Job: upper half of the clamp that ties a rotor pylon and the right outer wing to a drone's spar. Datum: x from the centreline, y aft, h up from the spar axis.

- Spar 10 mm, y 30; rod 4 mm, y 62.
- Lower half meets at h 0; 2.2 mm tapping screws rise at (212, −9) and (212, 69).
- Foam recess: x 186 to 241, y −27 to 82, flush with the skin.
- Pylon: foot 41 × 98 at (212, 27), h 8.5; socket for a 10 × 32 tenon at (212, 35), h 35, with an outboard keyway at y 36; M3 cross-screw at y 24, h 28.
- Wire socket 5.2 × 12 at y 41.5, from h 30.7; its three 1.8 mm wires enter inboard.
- Tip cap, 1.6 mm thick, over lock nut and wire socket: 2.2 mm tapping screw at (212, 31).
- Wing tongue 12 × 2 at y −10, keyed above its rear edge; 6 mm latch pin at x 233.5, rising to h 6.6.

Loads: 11 N thrust at h 134; 7 N sideways and 13 N forward at a foot 0.24 m aft of the tenon, h 146. 3,000 a year.

Thrust and landing loads pass from a thin tenon into a round tube, with many small seats between. Glass-filled nylon, injection moulded, gives all of them in one piece.

The parting is the spar's axis, so the half-bores, the wire way and the tongue's slot are all open to the mould. Walls are about 1 mm, but beside the front half of the pylon's foot the roof is up to 2.9 mm thick and will sink. Except over the latch, it must be cored from below to 1 mm before the mould is cut. The tenon's tip is 3 mm thick behind the wire socket and will sink too: it needs a slot there, 1 mm wide and cored from above down to h 30.7, which leaves 1 mm on each side. Beside the lock nut 2.6 mm stays, to bear the cross-screw's pull. Ten short ribs straddle the spar, and their edges are bonded to it, so that torque enters the tube along its length.

The tenon is hollow, with 1.2 mm sides, to let the wires through. The side load twists it by 7 × 0.24 = 1.7 N m; as a closed tube enclosing 271 mm² it sees 1,700 / (2 × 271 × 1.2) = 2.6 MPa. A rib 1.2 mm proud on its outboard face refuses a pylon of the other hand. Pockets in its tip take the lock nut and the wire socket, which has 0.2 mm of float a side. The latch bore ends at h 6.6, where its roof stops the pin.

CAD program (CadQuery, mm):

```python
"""Saddle upper right. Its z is counted from 2.5 below the spar's axis: z = h + 2.5."""

import math
import cadquery as cq

DRAFT = 1
SEAM_DRAFT = 0.6
WALL = 1.05
GLUE = 0.05
FAR = 700
SIDES = (-1, 1)
CENTRE_ROWS = [
    (100, -73, 119, 14, 0.28, 0.5, 1.6, 7.6, 0.28, 1.6, 1.9),
    (160, -59, 121, 13, 0.28, 0.5, 1.6, 7.1, 0.28, 1.6, 1.7),
    (241, -41, 124, 11.7, 0.28, 0.5, 1.6, 6.4, 0.28, 1.6, 1.5)]
REFLEX_AT = 0.8      # share of the chord
WING_JOINT = CENTRE_ROWS[-1][0]
FOIL_POINTS = 16
BEND_X = 503.3
TIP_ROWS = [
    CENTRE_ROWS[-1],
    (400, -5, 131, 9.9, 0.28, 0.5, 1.6, 5.3, 0.28, 1.6, 1.4),
    (BEND_X, 19, 138, 8.2, 0.28, 0.5, 1.6, 4.5, 0.28, 1.6, 1.2)]
SPAR_Y = 30
SPAR_Z = 2.5
SPAR_D = 10
ROD_Y = 62
ROD_D = 4
ROD_END = 223
WING_ROD_FROM = 227
WIRE_Y = 41.5
WIRE_WAY = (11, 5)
SEAM = 0.1
SMALL_PILOT = 1.8
SMALL_BOSS = 4.8
STATION = 212
SADDLE_X, SADDLE_Y, SADDLE_R, SADDLE_PAST = 186, (-27, 82), 26, 7
SEAT_H, SADDLE_RIM = 8.5, 0.3
SADDLE_SCREWS = [(STATION, -9), (STATION, 69)]
TENON = (10, 32)
TENON_Y = 35
TENON_TOP = 35
TENON_RIB = (44, 1.3)
SPAR_RIBS = [STATION + s * x for x in (8, 11.5, 15, 18.5, 22) for s in SIDES]      # their edges are bonded to the centre spar
TENON_KEY = (2.4, 1.6, 36, 31)                                            # across, along, y, top: only its own hand of pylon takes it
TIP_SCREW_Y = 31
LOCK_Y = 24
LOCK_H = 28
NUT_AF = 5.5
NUT_POCKET = (4.3, 5.6, 6.6)
PLUG = (5.2, 12)
PLUG_FLOAT = 0.2
SOCKET_FROM = 30.7
WIRE_SLOT = (3, 10)
LATCH_AT, LATCH_TRAVEL = (233.5, -10), 2.4
LATCH_D = 6
LATCH_TOP = 4.2
LATCH_ROOF = LATCH_TOP + LATCH_TRAVEL
TONGUE = (12, 2, 16.5)
TONGUE_KEY = (4.5, 1.4, 2.6)
STRUT_FOOT = (-22, 76, 20.5)
STRUT_FULL = 2.4


def level(h):
    return SPAR_Z + h


def slab(x0, x1, y0, y1, z0, z1):
    return cq.Solid.makeBox(x1 - x0, y1 - y0, z1 - z0, cq.Vector(x0, y0, z0))


def peg(d, z0, z1, draft=DRAFT, at=(0, 0)):
    """A round peg, d across at z0, that narrows toward z1."""
    start, way, high = cq.Vector(*at, z0), cq.Vector(0, 0, z1 - z0), abs(z1 - z0)
    if not draft:
        return cq.Solid.makeCylinder(d / 2, high, start, way)
    return cq.Solid.makeCone(d / 2, d / 2 - high * math.tan(math.radians(draft)), high, start, way)


def plate(width, length, r=0.0, at=(0, 0)):
    outline = cq.Sketch().push([at]).rect(width, length).reset()
    if r:
        outline = outline.vertices().fillet(r).reset()
    return outline.wires().val()


def drawn(outline, z0, z1, draft=DRAFT):
    """An outline at z0, drawn to z1 and narrowing on the way."""
    start = outline.moved(cq.Location(cq.Vector(0, 0, z0)))
    if not draft:
        return cq.Solid.extrudeLinear(start, [], cq.Vector(0, 0, z1 - z0))
    end = outline.offset2D(-abs(z1 - z0) * math.tan(math.radians(draft)), "intersection")[0]
    return cq.Solid.makeLoft([start, end.moved(cq.Location(cq.Vector(0, 0, z1)))], True)


def row_at(rows, at):
    """The row at a place between the given ones, on curves that never overshoot them."""
    k = min(max(sum(row[0] <= at for row in rows) - 1, 0), len(rows) - 2)
    step = rows[k + 1][0] - rows[k][0]
    t = (at - rows[k][0]) / step

    def slope(i, column):
        rates = [(b[column] - a[column]) / (b[0] - a[0]) for a, b in zip(rows[max(i - 1, 0):i + 1], rows[max(i, 1):i + 2])]
        return 2 * rates[0] * rates[-1] / (rates[0] + rates[-1]) if rates[0] * rates[-1] > 0 else 0

    return (at, *((1 + 2 * t) * (1 - t) ** 2 * rows[k][c] + t * t * (3 - 2 * t) * rows[k + 1][c]
                  + step * t * (1 - t) * ((1 - t) * slope(k, c) - t * slope(k + 1, c)) for c in range(1, len(rows[k]))))


def curve(points):
    return cq.Edge.makeSpline(points, parameters=list(range(len(points))))


def foil_heights(row, u):
    """Back and belly of a section at the share u of its chord."""
    def ordinate(height, crest, power, tail):
        return height * (u / crest * (max(1 - u, 0) / (1 - crest)) ** (1 / crest - 1)) ** power + tail * u

    sag = ordinate(row[10], REFLEX_AT, 1 / (1 / REFLEX_AT - 1), 0)
    return ordinate(*row[3:7]) - sag, -ordinate(row[7], row[8], 0.5, row[9]) - sag


def foil(row, inset=0.0):
    """A reflexed aerofoil with a blunt trailing edge, across the span."""
    x, lead, trail, arc = row[0], row[1], row[2], 0.85 * math.pi
    back, belly = [], []
    for k in range(FOIL_POINTS + 1):
        u = (1 - math.cos(arc * k / FOIL_POINTS)) / (1 - math.cos(arc))
        y, (top, bottom) = lead + u * (trail - lead), foil_heights(row, u)
        thinner = min(inset, 0.4 * (top - bottom))
        back.append(cq.Vector(x, y, top - thinner))
        belly.append(cq.Vector(x, y, bottom + thinner))
    bulge = cq.Vector(x, trail + 0.1 * (row[6] + row[9]), 0)
    return cq.Wire.assembleEdges([curve(back[::-1] + belly[1:]), curve([belly[-1], bulge, back[-1]])])


def joint_skin(inset=0.0):
    """The straight stretch of wing that holds the saddles and the root rib."""
    inner, outer = SADDLE_X - 5, WING_JOINT + 5
    return cq.Solid.makeLoft([foil(row_at(CENTRE_ROWS, inner), inset), foil(row_at(TIP_ROWS, outer), inset)], True)


def oval(half_width, half_length, fullness, at):
    turns = [2 * math.pi * k / 24 for k in range(24)]
    radii = [(abs(math.cos(t)) ** fullness + abs(math.sin(t)) ** fullness) ** (-1 / fullness) for t in turns]
    points = [cq.Vector(*at) + cq.Vector(half_width * r * math.cos(t), half_length * r * math.sin(t), 0) for t, r in zip(turns, radii)]
    return cq.Wire.assembleEdges([cq.Edge.makeSpline(points, periodic=True)])


def saddle_plan(grow=0.0):
    return (
        cq.Sketch()
        .push([((SADDLE_X + WING_JOINT + SADDLE_PAST) / 2, sum(SADDLE_Y) / 2)])
        .rect(WING_JOINT + SADDLE_PAST - SADDLE_X + 2 * grow, SADDLE_Y[1] - SADDLE_Y[0] + 2 * grow)
        .reset()
        .vertices()
        .fillet(SADDLE_R + grow)
        .reset()
        .rect(2 * (WING_JOINT + min(grow, 0)), FAR, mode="i")
        .reset()
        .wires()
        .val()
    )


def foot_pad(grow, z0, z1):
    """The outline of a pylon's foot, narrowing from z0 to z1."""
    lead, trail, half = STRUT_FOOT
    taper = abs(z1 - z0) * math.tan(math.radians(2))
    return cq.Solid.makeLoft([oval(half + g, (trail - lead) / 2 + g, STRUT_FULL, (STATION, (lead + trail) / 2, z))
                              for g, z in ((grow + taper, z0), (grow, z1))], True)


def along_span(y, d, x0, x1, z=SPAR_Z):
    return cq.Solid.makeCylinder(d / 2, x1 - x0, cq.Vector(x0, y, z), cq.Vector(1, 0, 0))


def tenon():
    return drawn(plate(*TENON, 2, (STATION, TENON_Y)), level(SEAT_H), level(TENON_TOP), SEAM_DRAFT)


def saddle_room(wall):
    return (
        cq.Workplane(obj=drawn(saddle_plan(-wall - SADDLE_RIM), level(-1), level(SEAT_H - wall)))
        .intersect(joint_skin(wall))
        .union(foot_pad(0.6 - wall, level(-1), level(SEAT_H - wall)))
    )


def saddle_ways():
    """What opens toward the other saddle: the tenon's two hollows, and ways for the spars, the wires and the wing's tongue."""
    front, divider, rear, wide = TENON_Y - TENON[1] / 2 + 1.3, LOCK_Y + NUT_AF / 2, TENON_Y + TENON[1] / 2 - 1.2, TENON[0] - 2.4
    edge = LATCH_AT[1] + TONGUE[0] / 2
    return [drawn(plate(wide, rear - divider - 1.3, 0.8, (STATION, (rear + divider + 1.3) / 2)), level(SEAT_H - 2), level(SOCKET_FROM - 1.3), SEAM_DRAFT),
            drawn(plate(wide, divider - front, 0.8, (STATION, (front + divider) / 2)), level(SEAT_H - 2), level(LOCK_H - 4.7), SEAM_DRAFT),
            along_span(SPAR_Y, SPAR_D + GLUE, SADDLE_X - 1, WING_JOINT + 1),
            along_span(ROD_Y, ROD_D + 2 * SEAM, SADDLE_X - 1, WING_JOINT + 1),
            slab(SADDLE_X - 1, SADDLE_X + 3, WIRE_Y - WIRE_WAY[0] / 2 + 0.6, WIRE_Y + WIRE_WAY[0] / 2, level(-1), level(WIRE_WAY[1] / 2)),
            slab(WING_JOINT - 3, WING_JOINT + 1, LATCH_AT[1] - TONGUE[0] / 2 - 0.3, LATCH_AT[1] + TONGUE[0] / 2 + 0.3, level(-1), level(TONGUE[1] / 2 + 0.2)),
            slab(WING_JOINT - 3, WING_JOINT + 1, edge - TONGUE_KEY[1] - 0.3, edge + 0.3, level(-1), level(TONGUE_KEY[2] + 0.3))]


def saddle_recesses():
    """What opens away from the wing: the pockets for lock nut and socket, and the cap's pilot."""
    out = level(TENON_TOP + 1)
    return [drawn(plate(*NUT_POCKET[:2], at=(STATION, LOCK_Y)), level(LOCK_H - NUT_POCKET[2] / 2), out, -SEAM_DRAFT),
            drawn(plate(*(size + 2 * PLUG_FLOAT for size in PLUG), at=(STATION, WIRE_Y)), level(SOCKET_FROM), out, -SEAM_DRAFT),
            drawn(plate(*WIRE_SLOT, 1, (STATION, WIRE_Y)), level(SOCKET_FROM - 1.4), level(SOCKET_FROM + 1), 0),
            peg(SMALL_PILOT, level(SOCKET_FROM - 1.4), out, 0, (STATION, TIP_SCREW_Y)),
            *[drawn(plate(1.2, 5.5, at=(STATION + s * 2.9, TIP_SCREW_Y)), level(SOCKET_FROM), out, -SEAM_DRAFT) for s in SIDES]]


def saddle_inside():
    """The ribs and bosses under the saddle's roof."""
    roof = SEAT_H - WALL / 2 + 0.1
    ribs = [drawn(plate(WALL + SADDLE_RIM + 0.1, SPAR_D + 3, at=(x, SPAR_Y)), level(roof), level(0), SEAM_DRAFT) for x in SPAR_RIBS]
    ribs += [drawn(plate(*TENON_RIB, at=(STATION, TENON_Y + end * (TENON[1] / 2 - 0.3))), level(roof), level(0), SEAM_DRAFT) for end in SIDES]
    ribs += [drawn(plate(WALL + SADDLE_RIM + 0.1, ROD_D + 4, at=(x, ROD_Y)), level(roof), level(0), SEAM_DRAFT)
             for x in (ROD_END - 3, WING_ROD_FROM + 3)]
    ribs.append(peg(LATCH_D + 3.2, level(roof), level(TONGUE[1] / 2 + 0.2), at=LATCH_AT))
    ribs += [peg(SMALL_BOSS + 0.3, level(roof), level(0), at=at) for at in SADDLE_SCREWS]

    inside = cq.Workplane(obj=ribs[0])
    for rib in ribs[1:]:
        inside = inside.union(rib)
    return inside.intersect(saddle_room(WALL / 2))


def saddle():
    """The right wing's saddle above the spar; the pair clamps the spars and carries the pylons."""
    part = (
        cq.Workplane(obj=drawn(saddle_plan(), level(0), level(14)))
        .intersect(joint_skin())
        .cut(foot_pad(0.3, level(14), level(SEAT_H)))
        .union(foot_pad(0.6, level(1), level(SEAT_H)))
        .union(tenon())
        .union(drawn(plate(*TENON_KEY[:2], at=(STATION + TENON[0] / 2, TENON_KEY[2])), level(SEAT_H), level(TENON_KEY[3]), SEAM_DRAFT))
        .cut(saddle_room(WALL))
        .union(saddle_inside())
    )
    for opening in saddle_ways() + saddle_recesses():
        part = part.cut(opening)
    part = part.cut(peg(LATCH_D + 0.4, level(0), level(LATCH_ROOF), SEAM_DRAFT, LATCH_AT))
    for at in SADDLE_SCREWS:
        part = part.cut(peg(SMALL_PILOT, level(-1), level(SEAT_H - WALL - 0.4), 0, at))
    return part


def lock_hole():
    return along_span(LOCK_Y, 3.4, STATION - TENON[0], STATION + TENON[0], level(LOCK_H))


result = saddle().cut(lock_hole())
```
